- Keeps two small ball bearings in their seat when a lift's lead screw pulls upward. Datum: screw axis and the block's top face.
- The bearings' 13 mm outer ring lies flush with that face. The inner ring, 8.2 mm across, turns.
- The screw is 7.5 mm thick for the first 3 mm above the face, then 10 mm.
- The block has two M3 threads, 11.0 mm either side of the axis on one line.
- A rubber post of 8 mm diameter stands 8.5 mm from one thread, centre to centre.
- Other screw heads come down to 3.3 mm above the face, 10 mm from the axis.
- Upward pull: 130 N in service, 260 N if the drive stalls going down.
- Dry, inside a mast. Make 400 a year.

A flat plate under two screws is enough, laser-cut from stainless 304 and tumbled to take off the burr. It is 2.5 mm thick, which a stall calls for.

The 10.6 mm hole lets the 10 mm screw through, stays clear of the turning inner ring and laps the outer ring by 1.2 mm all round. The middle is a 17 mm disc. The ears are only 8 mm wide, which passes the rubber post by about 0.5 mm. The plate leaves 0.8 mm under the screw heads above it.

Bending decides the strength. At 130 N each screw carries 65 N, about 7.3 mm from where the ring presses. On the two strips beside the hole, together 6.4 × 2.5 mm, that is about 70 MPa. A full stall at 260 N doubles that to about 140 MPa, two thirds of yield. A plate of 1.5 mm would see about 400 MPa in a stall, nearly twice yield, so it would bend for good and leave the bearings loose.

The model, in OpenSCAD:

```openscad
// Bearing retainer. The screw axis stands at x = 7.5, y = 0, and z = 0 is the block's top face.

$fn = 96;

SCREW_X = 7.5;
LIFT_SCREW_PITCH = 7.8;
RETAINER_T = 2.5;  // a stall of the drive would bend 1.5 for good
CLEARANCE = 3.4;  // M3
RETAINER_SCREWS = [for (k = [-1, 1]) [SCREW_X + k * LIFT_SCREW_PITCH, -k * LIFT_SCREW_PITCH]];

module retainer_outline() {
    difference() {
        union() {
            translate([SCREW_X, 0]) circle(r = 8.5);
            hull()
                for (p = RETAINER_SCREWS)
                    translate(p) circle(d = 8);
        }
        translate([SCREW_X, 0]) circle(r = 5.3);
        for (p = RETAINER_SCREWS)
            translate(p) circle(d = CLEARANCE);
    }
}

module retainer() {
    linear_extrude(RETAINER_T) retainer_outline();
}

retainer();
```
